- Grips a tapered paper cup. Four pads line two V-shaped gripper fingers, two to a finger.
- Finger: each flank of the V is flat and 20 high. The front one, at the finger's tip, ends 38 from the corner where the pads' faces would meet; the rear one runs on to the finger's heel.
- Cup: 58 to 86 across where held, wider at the top, wall leaning 7°. Over that range the line of contact wanders from 24 to 36 along the flank.
- Each finger pushes with 33 N; its flanks stand at 40°, so a pad presses with 33 / (2 × cos 40°) = 21.5 N.
- Hot drinks, steam, daily wiping; food contact.
- 6,000 a year.

Hot water and food contact point to food-grade EPDM. At 6,000 a year it is pressed in a mould that parts along the flat back, and the pad is glued on by that back.

The pad is a wedge: about 4.2 thick at the bottom and 1.8 at the top over its 20 height, which is the cup's 7°. The cup is then touched along a full line and not pinched by one edge, which would dent paper at 21.5 N.

It is 19 long and lies from 19 to 38 along the flank, front and rear alike; at the front that is the flank's end. That covers the contact of every cup, with 2 to spare at the largest. Its face stays flat along the finger, because a hollow would fit only one diameter.

The model, in build123d:

```python
"""Finger pad."""

import math
from functools import cache
from build123d import *

JAW = (16, 20, 8)
CUP_CONE = 7
FINGER_T = JAW[1]
PAD_T, PAD_LONG = 3, 19


@cache
def make_pad():
    """A wedge, thin at the top, that lies along the wall of a tapered cup."""
    half = FINGER_T / 2
    lean = half * math.tan(math.radians(CUP_CONE))
    with BuildPart() as pad:
        with BuildSketch(Plane.YZ):
            Polygon((0, -half), (PAD_T + lean, -half), (PAD_T - lean, half), (0, half), align=None)
        extrude(amount=PAD_LONG / 2, both=True)
    return pad.part


result = make_pad()
```
